- Goes on the back of a lift-out plastic door and slides behind the instrument's front wall. It keeps the door in place and light out.
- Datum: doorway's middle x; front wall's inner face y, inward positive; chamber floor z (mm).
- Doorway: x ±61, from z 1 up, open at the top at z 127. Wall 2 mm thick.
- Chamber side walls: x ±65.
- The door's four bosses come through the doorway and end at y 0.6, at x ±45, z 39 and 67; 3.5 mm screws.
- Screw caps on the chamber floor are 3.6 mm high and start at y 6.5.
- The door lifts straight up, and users put it back by feel, with one hand.
- Wiped with 70% ethanol; 2,000 made yearly.

To hold the door, the plate must be wider than the 122 mm doorway yet fit between walls 130 mm apart. I make it 128 mm wide, so it overlaps the front wall by 3 mm each side and clears the chamber walls by 1 mm.

It lies on the boss ends, 0.6 mm behind the wall. That is close enough to hold the door upright and leaves room for the coating. The top is level with the wall's, at z 127.

A user can't see the lower edge when putting the door back. The last 12 mm therefore lean 5 mm into the chamber and lead the plate behind the wall. This foot ends about 5 mm above the floor, over the screw caps.

The part is 1.2 mm DC01, laser-cut with four 4 mm holes and rounded corners, then bent once and powder coated.

The part in FreeCAD (millimetres):

```python
"""Door plate.

x is as in the brief. y runs from the instrument's rear toward the door, with the front wall's inner face at 529.
z runs up from the bench, with the chamber floor at 33.
"""

import FreeCAD as App
import Part
from FreeCAD import Vector

DEPTH = 567
HEIGHT = 196
TOP = 185
NOSE_R = 25
NOSE_Z = TOP - NOSE_R
SEAM = DEPTH - (HEIGHT - NOSE_Z)  # outer face of the front wall
WELL_HALF = 65
DOOR_BACK = SEAM - 2.6
DOOR_BOSSES = [(u, z) for u in (-45, 45) for z in (72, 100)]
DOOR_PLATE_FOOT, DOOR_FLARE = 38, (5, 12)
THIN = 1.2
CHASSIS_TOP = 160

web, (inward, high) = DOOR_BACK - THIN / 2, DOOR_FLARE

# Centre line of the sheet, and the half thickness toward the door at each point ("rear" below is the door's side)
left = 1 - WELL_HALF
line = [
    Vector(left, web, CHASSIS_TOP),
    Vector(left, web, DOOR_PLATE_FOOT + high),
    Vector(left, web - inward, DOOR_PLATE_FOOT),
]
upper = Vector(0, 1, 0)
lower = Vector(0, high, -inward).normalize()
half = [
    upper * (THIN / 2),
    (upper + lower) * (THIN / 2 / (1 + upper.dot(lower))),
    lower * (THIN / 2),
]
rear = [p + h for p, h in zip(line, half)]
front = [p - h for p, h in zip(line, half)]

section = Part.Face(Part.makePolygon(rear + front[::-1] + rear[:1]))
plate = section.extrude(Vector(2 * WELL_HALF - 2, 0, 0))

# The bend
for corner, radius in ((front[1], THIN), (rear[1], 2 * THIN)):
    edges = [
        e for e in plate.Edges
        if e.Length > WELL_HALF
        and abs(e.CenterOfMass.y - corner.y) < 0.01
        and abs(e.CenterOfMass.z - corner.z) < 0.01
    ]
    plate = plate.makeFillet(radius, edges)

# The four corners of the sheet
plate = plate.makeFillet(3, [e for e in plate.Edges if abs(e.Length - THIN) < 0.01])

holes = [Part.makeCylinder(4 / 2, 24, Vector(u, web - 12, z), Vector(0, 1, 0)) for u, z in DOOR_BOSSES]
plate = plate.cut(holes)

result = plate
Part.show(result)
```
